A lift nut pushes a carriage upward through this part. The datum is the lift screw's vertical axis.

Requirements:
- The carriage plate is 19.05 mm thick. Its near face is 18.95 mm from the axis, and it has a window 90 mm wide for the part.
- The column's face is 28 mm from the axis on the other side.
- The nut's flange, 48 x 78 mm, lies below with a 4 mm sliding pad on it. It has four threads, 7 mm from the axis toward the carriage plate and 10 mm toward the column, each 30 mm to either side.
- Shoulder screws, 8 mm across and 25 mm long, hold pad, part and a 1.6 mm washer together. The nut must still float 1.25 mm every way.
- The 32 mm screw, with its nut fitted, enters sideways from the column's side.
- Load: 10 kN upward.
- Yearly need: 40.

The sideways entry of the screw sets the shape: a plate with a slot open toward the column. The slot is 37 mm wide, which leaves 2.5 mm each side of the screw, more than the nut's float.

I cut the shelf by plasma from 19.05 mm S235 and weld it into the carriage plate's window. It is 86 mm wide, leaving 2 mm at each side, and ends 4 mm before the column. The weakest section lies 10 mm from the axis toward the carriage plate, where slot and holes leave 38 mm of width: 10,000 x 10 / (38 x 19.05² / 6) = 44 MPa.

The thickness also suits the shoulder screws: 4 + 19.05 + 1.6 = 24.65 mm, so 0.35 mm of play remains. Rolled plate can exceed its nominal thickness by more than that, and the screws would then clamp the nut. A shelf that measures over 19.05 mm must therefore be spot-faced from above round each of the four holes, 20 mm across, down to 19.05 mm, before it is welded in. The four holes are drilled to 10.5 mm, which gives the 8 mm shoulders their 1.25 mm each way.

The model, in build123d:

```python
"""Nut shelf. Its origin is on the screw's axis."""

from build123d import *

T19 = 19.05
COLUMN_FACE = 120
SCREW_X = 92
SCREW_D = 32
PLATE_X = 54
WINDOW_W = 90
NUT_SCREWS = [(x, y) for x in (-7, 10) for y in (-30, 30)]
NUT_BOLT = (8, 25, 6)
NUT_FLOAT = 1.25
NUT_SLOT = SCREW_D + 5
UP = Rot(0, 0, 0)
HANGING = (Align.CENTER, Align.CENTER, Align.MAX)


def on(way, points):
    """Places whose z points out of a face that looks that way."""
    return [Pos(*p) * way for p in points]


def outline(plane, *corners):
    """A closed sketch; a third number rounds that corner."""
    with BuildSketch(plane) as sketch:
        Polygon(*[c[:2] for c in corners], align=None)
        for corner in corners:
            if corner[2:]:
                fillet(sketch.vertices().sort_by_distance((*corner[:2], 0))[0], corner[2])
    return sketch.sketch


def drilled(places, d, depth):
    with Locations(*places):
        Cylinder(d / 2, depth, align=HANGING, mode=Mode.SUBTRACT)


near, far, w = PLATE_X - SCREW_X, COLUMN_FACE - 4 - SCREW_X, WINDOW_W / 2 - 2
with BuildPart() as shelf:
    with BuildSketch():
        add(outline(Plane.XY, (near, -w), (far, -w, 3), (far, w, 3), (near, w)))
        with Locations((far, 0)):
            SlotCenterToCenter(2 * far, NUT_SLOT, mode=Mode.SUBTRACT)
    extrude(amount=T19)
    drilled(on(UP, [(x, y, T19) for x, y in NUT_SCREWS]), NUT_BOLT[0] + 2 * NUT_FLOAT, T19)

result = shelf.part
```
